- 200,000 a year, two in each walking toy; one shape must serve both ends of the shaft.
- Job: rocks a leg lever by ±8.6° as the shaft turns at 68 rpm.
- Datum: the gearbox's mid-plane, measured outward along the shaft.
- Shaft: 3 mm steel, knurled to 3.12 mm where the crank grips it, ending at 17 mm, with a flat 1 mm off its axis from 13 mm outward. The throw must lie parallel to that flat, so that a turned-over crank stands half a turn away.
- Gearbox: its bearing boss ends at 11 mm.
- Lever: lies from 19 to 21.5 mm and pivots 20 mm below the shaft. Its slot is 4.7 mm wide and 11.5 mm long, centred on the shaft.
- Load: up to 23 N on the lever at mid-swing, when the drive's clutch slips; 240 N when a child forces the leg.
- Greased, inside a closed body.

A lever that pivots 20 mm away and rocks by 8.6° needs a throw of 20 x sin 8.6° = 3 mm. The 4.7 mm slot takes a 4.5 mm pin.

The crank is moulded in POM as one piece, since hub, web and pin all leave the mould along the shaft's axis. At 240 N, acting 1.55 mm above its root, the pin sees about 42 MPa, below POM's yield near 65. A small cone at the root eases the corner, and a 1.5 mm hole down the pin thins its core so that it shrinks less.

The hub is 6.2 mm thick and starts 0.25 mm clear of the bearing boss. Its blind bore is 2.96 mm for a press fit, and a flat inside sets the angle. The web is a plain disc of 11.5 mm, 1.7 mm thick, that closes the bore and stays 0.3 mm short of the lever. The pin ends 0.5 mm beyond the lever.

The part in CadQuery (millimetres):

```python
"""Crank."""

import math
import cadquery as cq

DRAFT = 1
POST_DRAFT = 0.6
LEVER_X, LEVER_T = 19, 2.5  # inner face and thickness of the lever
SHAFT_D = 3
GRIP_D = 2.96
THROW = 3
CRANK_PIN_D = 4.5
CASE_BOSS_Z = 11
CRANKSHAFT_L = 34
FLAT_X, FLAT_Z = 1, 13  # a flat at each end, both on one side, sets the cranks half a turn apart
CRANK_HUB_D, CRANK_WEB = 6.2, (17, 18.7)


def taper(length, draft=DRAFT):
    return abs(length) * math.tan(math.radians(draft))


def turned(profile, x=0, y=0):
    """A profile of corners (r, z), revolved about the upright axis at x, y."""
    return cq.Workplane("XZ", origin=(x, y, 0)).polyline(profile).close().revolve(360, (0, 0), (0, 1))


def peg(d, z0, z1, x=0, y=0, draft=POST_DRAFT):
    """A round of diameter d at z0, narrowing toward z1 by the draft."""
    return turned([(0, z0), (d / 2, z0), (d / 2 - taper(z1 - z0, draft), z1), (0, z1)], x, y)


start, tip, pin, end = CASE_BOSS_Z + 0.25, LEVER_X + LEVER_T + 0.5, CRANK_PIN_D / 2, CRANKSHAFT_L / 2
flat = [(FLAT_X - 0.02, end + 0.5), (FLAT_X - 0.02, FLAT_Z + 0.8), (GRIP_D / 2 + 0.1, FLAT_Z + 0.1), (GRIP_D / 2 + 0.1, end + 0.5)]

crank = peg(2 * THROW + CRANK_PIN_D + 1, *CRANK_WEB).union(peg(CRANK_HUB_D, CRANK_WEB[0], start))
crank = crank.union(
    turned([(0, CRANK_WEB[1]), (pin + 0.3, CRANK_WEB[1]), (pin, CRANK_WEB[1] + 0.3), (pin - 0.03, tip - 0.4), (pin - 0.4, tip), (0, tip)], 0, THROW)
)
seat = turned(
    [(0, start - 1), (GRIP_D / 2 + 0.3, start - 1), (GRIP_D / 2 + 0.3, start), (GRIP_D / 2, start + 0.3), (GRIP_D / 2, end), (0, end)]
).cut(cq.Workplane("XZ").polyline(flat).close().extrude(SHAFT_D, both=True))
crank = crank.cut(seat).cut(peg(CRANK_PIN_D / 3, CRANK_WEB[1], tip + 1, 0, THROW, -DRAFT))

result = crank
```
